The operator's hand works a handle on the right of an open 1000 V disconnector, about 40 mm outside the last pole block. We need a barrier between that hand and the closed blades.

It is clamped between the block and an earthed steel side plate. Measured from the panel and the shaft's height:

- Side plate: 14 to 46 mm off the panel, 94 mm up and down.
- Four M6 rods: 22 and 38 mm off the panel, 83 mm up and down, 3,300 N each.
- Turning shaft: 12 mm diameter, 33 mm off the panel.
- Nearest blade: 25 mm inside the block's outer face, 82 to 122 mm off the panel, from 54 mm above to 60 mm below.
- Ring springs that press the blades together, and their steel carriers, all live: up to 136 mm off the panel and 50 mm above, the springs as near as 11.5 mm inside the block's outer face.
- Live terminal plates: on the block's front, 52 mm off the panel, their edges 5 mm in from its outer face.

Creepage from live to earthed metal must be at least 14 mm. Quantity: 5,000 a year.

Two jobs fall to one flat sheet: screening the closed blade from the handle's side and lengthening the creepage path. With the steel plate straight against the block, the path from a terminal plate would be 5 mm across the front and 6 mm down the side, 11 mm in all. The sheet stands past the steel on every edge and breaks that path.

Glass-epoxy laminate insulates, stays stiff at 1.5 mm and does not creep away under the tie rods as a soft plastic would. The outline and five holes are all through cuts, so it is routed and needs no die.

The front edge stands 150 mm off the panel. At 110 mm it would leave the blade's front 12 mm bare toward the handle, and the live carriers would stand 26 mm past it; at 150 mm it screens both from the side, with 14 mm to spare past the carriers. There it still reaches 80 mm up and down, at least 20 mm past the blade's ends. Toward the panel it grows to 96 mm. The rod holes are 6.6 mm. The 26 mm shaft hole leaves 7 mm all round, so nothing rubs.

The front edge overhangs the steel by 104 mm. The springs are widest 35 mm behind that edge, where the sheet gives half as much as at the edge itself. A push of about 60 N along the edge would bend the sheet the 11.5 mm to the springs, but the hand would still have the laminate before it.

The model, in FreeCAD:

```python
"""Hand shield."""

import FreeCAD as App
import Part
from FreeCAD import Vector

BOTH = (1, -1)
SHAFT_F = 33
BACK_F = 8
TIE_H = 83
TIE_F = (22, 38)
M6_HOLE = 6.6
STACK_HOLES = [(f, s * TIE_H, M6_HOLE) for s in BOTH for f in TIE_F]
SHEET_T, SHEET_H, SHEET_HOLE = 1.5, 96, 26
SHEET_HOLES = [*STACK_HOLES, (SHAFT_F, 0, SHEET_HOLE)]
# The front edge stands 14 past the live carriers
SHIELD_HALF = [(150, 80, 1), (50, SHEET_H, 1), (BACK_F, SHEET_H, 1)]
SHIELD = SHIELD_HALF + [(f, -h, r) for f, h, r in SHIELD_HALF[::-1]]


def plate(corners, holes, thickness):
    """A flat plate from its rounded corners and its holes (u, v, diameter)."""
    points = [Vector(u, v, -thickness / 2) for u, v, r in corners]
    face = Part.Face(Part.makePolygon(points + points[:1]))
    body = face.extrude(Vector(0, 0, thickness))
    for u, v, r in corners:
        if r:
            edges = [e for e in body.Edges
                     if e.CenterOfMass.distanceToPoint(Vector(u, v, 0)) < 1e-3]
            body = body.makeFillet(r, edges)
    for u, v, d in holes:
        body = body.cut(Part.makeCylinder(d / 2, thickness + 2, Vector(u, v, -thickness / 2 - 1)))
    return body


corners = SHIELD
holes = SHEET_HOLES
thickness = SHEET_T

result = plate(corners, holes, thickness)
Part.show(result)
```
